Design the soft cover of a roller that lays film up to 598 mm wide onto glass, pressing through a 0.5 mm polyester mesh with as much as 490 N. It sits on a steel core, 38 mm in diameter and 610 mm long, which turns on journals at its ends and bows 0.07 mm at mid-length under that force. End blocks stand 307 mm either side of the middle, and a flat cradle lies 26.5 mm behind the roller's axis. The room is clean and dry, and static charge on the film attracts dust. Thirty are needed a year.

The cover has to even out the pressure that a bowed core would leave low in the middle. I use antistatic NBR of 50 Shore A, 6 mm thick, which makes the roller 50 mm in diameter and leaves 1.5 mm to the cradle. It covers the core's full 610 mm, so the widest film has 6 mm to spare at each end.

The outside carries a crown. The middle third is a plain 50 mm cylinder, and each outer third tapers to 49.9 mm. This gives back 0.05 mm of the 0.07 mm bow, and the rubber takes up the rest.

No mould is needed. The sleeve is cut from rubber tube about 1 mm over size in diameter and bonded to the core. The roller coverer then grinds the whole outside, cylinder and tapers, with the core running on its own journals, so the crown is true to the axis on which the roller turns.

The part in CadQuery (millimetres):

```python
"""Roller sleeve. Antistatic rubber, 50 Shore A. The roller coverer bonds it to the core over size and grinds the whole outside, cylinder and tapers, running on the journals."""

import cadquery as cq

ROLLER_D = 50
ROLLER_L = 610
ROLLER_CORE = 38
ROLLER_CROWN = 0.05  # on the radius; the core bows by 0.07 at the full 490 N


def turned(outline):
    """A profile of (radius, z), revolved about z."""
    return cq.Workplane("XZ").polyline(outline).close().revolve(360, (0, 0, 0), (0, 1, 0))


half = [(ROLLER_D / 2, ROLLER_L / 6), (ROLLER_D / 2 - ROLLER_CROWN, ROLLER_L / 2), (ROLLER_CORE / 2, ROLLER_L / 2)]
sleeve = turned([(r, -z) for r, z in half[::-1]] + half)

result = sleeve
```
